A 32 A circuit breaker opens at once on a short circuit because a winding pulls a steel core. The winding carries the full load current all day.
- The core must stay at 160 A and free a latch at 320 A. By estimate that means less than 1,190 ampere-turns at the crest of 160 A and more than 2,050 at the crest of 320 A.
- A plastic tube of 8.1 mm diameter, holding the core, is pushed through the winding from below.
- A steel yoke surrounds it, with 14.9 mm between its flanges and its upright 7.9 mm in front of the tube's axis. The case is 15.4 mm wide inside.
- Two copper strips, 7.6 mm wide, stand behind it with their front faces 6.35 mm from the axis. One begins 4.75 mm above the yoke's middle and goes up, the other 4.75 mm below and goes down. Both ends are welded to them.
- Loss at 32 A: 0.9 W at most.
- 2 million a year.

Five turns are the only whole number that fits both currents. They give 5 x 160 x 1.414 = 1,130 ampere-turns at the lower crest and 2,260 at the upper. Four would give 1,810 at 320 A, too few to free the latch, and six would give 1,360 at 160 A, too many.

I wind them from enamelled copper wire of rectangular section, 2.2 mm from bore to outside and 2.1 mm high, with corners of 0.65 mm radius. Round wire of 2.2 mm would lose too much. The length is about 174 mm, so its resistance would be 0.000017 x 174 / 3.8 = 0.78 milliohm and the loss 0.8 W at 32 A, with the copper at 20 °C. Under load all day it runs at about 80 °C, where the resistance is 1 + 0.0039 x 60 = 1.23 times as high and the loss 0.98 W, which misses the limit by 0.08 W. Thicker round wire has no room between the tube and the strips.

The rectangular wire is as long, and its section of 4.26 mm2 brings the warm loss to 0.98 x 3.8 / 4.26 = 0.87 W, within the limit.

At a pitch of 2.45 mm the winding is 14.35 mm high and leaves 0.275 mm to each flange of the yoke. The enamel insulates the turns, which lie 0.35 mm apart. The bore is 8.3 mm, 0.1 mm clear of the tube all round.

Both ends finish at the rear and run straight on for 4.5 mm across the strips. They touch the strips' faces as they lie, so they need no extra bend, only stripping before the weld. They run level while the next turn slopes toward them, to within 0.12 mm, just enough for the enamel. That is why the wire is 2.1 mm high: at 2.2 mm only 0.02 mm would be left there.

The model, in FreeCAD:

```python
"""Coil, wound about Z, which points up; +X points to the rear.

Z = 0 is the middle of the wire at the lower end, 6.125 mm below the yoke's middle.
"""

import FreeCAD as App
import Part
from FreeCAD import Vector

COIL_WIRE, COIL_CORNER = (2.2, 2.1), 0.65  # from bore to outside, and height
COIL_R, COIL_TURNS, COIL_PITCH, COIL_LEAD = 5.25, 5, 2.45, 4.5

width, height = COIL_WIRE
corner = COIL_CORNER
radius = COIL_R
turns = COIL_TURNS
pitch = COIL_PITCH
legs = (COIL_LEAD, COIL_LEAD)

helix = Part.Wire(Part.makeHelix(pitch, pitch * turns, radius).Edges)
# the wire's section, taken from the end of a short bar with rounded edges
bar = Part.makeBox(width, 1, height, Vector(radius - width / 2, 0, -height / 2))
bar = bar.makeFillet(corner, [e for e in bar.Edges if abs(e.CenterOfMass.y - 0.5) < 0.1])
profile = min(bar.Faces, key=lambda f: f.CenterOfMass.y).OuterWire
coil = helix.makePipeShell([profile], True, True)

ends = sorted(
    [f for f in coil.Faces if isinstance(f.Surface, Part.Plane)],
    key=lambda f: f.CenterOfMass.z,
)
# the lower leg runs out along -y, the upper one along +y
for end, leg, side in zip(ends, legs, (-1, 1)):
    coil = coil.fuse(end.extrude(Vector(0, side * leg, 0)))

result = coil.removeSplitter()
Part.show(result)
```
